Please design the foot of a measuring head that weighs about 2.2 kg and rides on a moving plate. Lengths in mm count from the head's rear face, widths from its middle.

Below is the carriage plate, 12.7 thick, with 4.5 holes at x 17 and 160, y ±31.5; screws can only come up from underneath. Above stands a housing frame, x 4 to 174 and 61 wide, with 3.4 holes at x 42 and 150, y ±27.3. They lead up to M3 threads in the jaw 12.5 higher, which pull frame and foot together. Side plates 6.8 thick stand outside the frame and rest on the foot. The head is 177.5 long.

Keep the foot under 10 high. It must sit flat on the carriage plate. The head must come off as one unit. 50 a year.

Two sets of screws meet here, and both come from below. The head's own M3 screws must vanish before it is set down, so their holes are countersunk in the underside. The M4 screws from the carriage plate end in threads through the foot, and undoing those four takes the head off whole.

The foot is 8 thick. An M4 x 20 through 12.7 mm of plate engages 7.3 and stays below the top face, so it cannot lift the side plates, which cover part of those holes.

It is 74.6 wide, so that it carries the frame and both side plates, and as long as the head. All holes and the outline are milled from below in one set-up in 6061, then the top is faced parallel and the foot is anodised.

CAD program (CadQuery, mm):

```python
"""Head base."""

import cadquery as cq

CLEARANCE = {2: 2.4, 2.5: 2.9, 3: 3.4, 4: 4.5}  # ISO 273, medium
CONE_HEAD = {3: 6.72, 4: 8.96}  # ISO 10642 heads
CONE_SINK = 0.1  # a countersunk head lies so far under the face


def across(half):
    return (-half, half)


HEAD_L = 177.5
HEAD_HALF = 30.5
BASE_T = 8
SIDE_T = 6.8
BASE_HALF = HEAD_HALF + SIDE_T
HEAD_SCREWS = [(x, y) for x in (17, 160) for y in across(31.5)]  # up through the carriage plate
BASE_SCREWS = [(x, y) for x in (42, 150) for y in across(27.3)]

base = (
    cq.Workplane("XY")
    .box(HEAD_L, 2 * BASE_HALF, BASE_T, centered=(False, True, False))
    .faces("<Z")
    .workplane(origin=(0, 0, 0))
    .pushPoints(HEAD_SCREWS)
    .hole(4)
    .pushPoints(BASE_SCREWS)
    .cskHole(CLEARANCE[3], CONE_HEAD[3] + 2 * CONE_SINK, 90)
)

result = base
```
